- Job: join four power studs and three small terminals on one 48 V DC pole.
- Datum: centre of the top face; x along the bar, +y to the rear.
- Studs on the centreline: M10 bolts at x ±48, M8 at x ±16. Heads pull up against the underside with about 7 kN; the fillets under them reach 11.2 and 9.2 mm diameter. Cable lugs lie on the top face.
- Terminals: M4 x 6 screws with 0.9 mm washers at x 0 and ±32, y 6.5.
- Held down by two 3.5 mm countersunk screws, heads 7.3 mm, at (±32, -3.5). Nothing may stand above the top face there.
- Room: 123 x 23.5 mm, and 7.5 mm thick at most, so that the 35 mm bolts still reach through the cover.
- Electrical: 250 A from end stud to end stud, at most 25 mV.
- Damp air. 50,000 a year.

The M4 threads and the voltage drop set the thickness together. Copper could carry the current at 1.8 mm, but that holds under three turns of M4. Brass C260 at 6.5 mm gives the screws 5.1 mm of thread, less the terminal's thickness.

Taking the narrowest section, 68 mm² beside an M10 hole, over all 96 mm between the end studs gives 22 mV at 250 A. The true drop is lower.

At this volume the bar is pierced and cropped from strip of its own width. Piercing wants webs of about 0.8 of the thickness, so a 10.5 mm hole needs 10.5 + 2 x 5.2 = 20.9; the strip is 21 wide. The 3.8 mm screw holes and the M4 holes are smaller than the thickness, so they are drilled.

Countersinks of 11.5 and 9.4 mm under the stud holes clear the bolts' fillets. Those on top are 8.4 mm wide, to sink the fixing screws: a standard 3.5 mm head measures 7.3 mm over its blunt rim, but its cone runs out to 8.2 mm, so in a 7.3 mm countersink it could stand (8.2 - 7.3) / 2 = 0.45 mm proud. At 8.4 mm it lies (8.4 - 8.2) / 2 = 0.1 mm below the face. Nickel plating keeps the contact faces from tarnishing.

The part in OpenSCAD (millimetres):

```openscad
// Bar.

$fn = 96;

PITCH = 32;
STUD_X = [[10, [-1.5 * PITCH, 1.5 * PITCH]], [8, [-PITCH / 2, PITCH / 2]]];
STUDS = [for (s = STUD_X) for (x = s[1]) [x, s[0]]];
HOLE = [[8, 8.4], [10, 10.5]];  // ISO 273 fine: lug M8, lug M10 and the bar
HEAD_SINK = [[8, 9.4], [10, 11.5]];  // under the bar, they lead the studs in and clear the heads' fillets
BAR_L = 118;
BAR_W = 21;
BAR_R = 0.3;
BAR_T = 6.5;  // 1.8 A a mm2 of brass at 250 A
FIX_AT = [for (x = [-PITCH, PITCH]) [x, -3.5]];
FIX_SINK = 8.4;  // the screw heads' cones run out to 8.2, past their 7.3 rims
FIX_HOLE = 3.8;
AUX_AT = [for (x = [-PITCH, 0, PITCH]) [x, 6.5]];
AUX_D = 4;
eps = 0.01;

// section of the bar, its two top corners rounded
module section(width) {
    hull() {
        translate([-width / 2, -BAR_T])
            square([width, BAR_T - BAR_R]);
        for (side = [-1, 1])
            translate([side * (width / 2 - BAR_R), -BAR_R])
                circle(BAR_R);
    }
}

module blank() {
    intersection() {
        rotate([90, 0, 0])
            linear_extrude(BAR_W + 2 * eps, center = true)
                section(BAR_L);
        rotate([90, 0, 90])
            linear_extrude(BAR_L + 2 * eps, center = true)
                section(BAR_W);
    }
}

// through hole, down from z = 0
module hole(d) {
    translate([0, 0, -BAR_T - eps])
        cylinder(d = d, h = BAR_T + 2 * eps);
}

// through hole with a 90 degree countersink at z = 0
module countersunk_hole(d, head) {
    hole(d);
    translate([0, 0, -head / 2])
        cylinder(r1 = 0, r2 = head / 2 + eps, h = head / 2 + eps);
}

difference() {
    blank();
    for (stud = STUDS)
        translate([stud[0], 0, -BAR_T])
            rotate([180, 0, 0])
                countersunk_hole(lookup(stud[1], HOLE), lookup(stud[1], HEAD_SINK));
    for (at = FIX_AT)
        translate(at)
            countersunk_hole(FIX_HOLE, FIX_SINK);
    for (at = AUX_AT)  // tapped M4
        translate(at)
            hole(AUX_D);
}
```
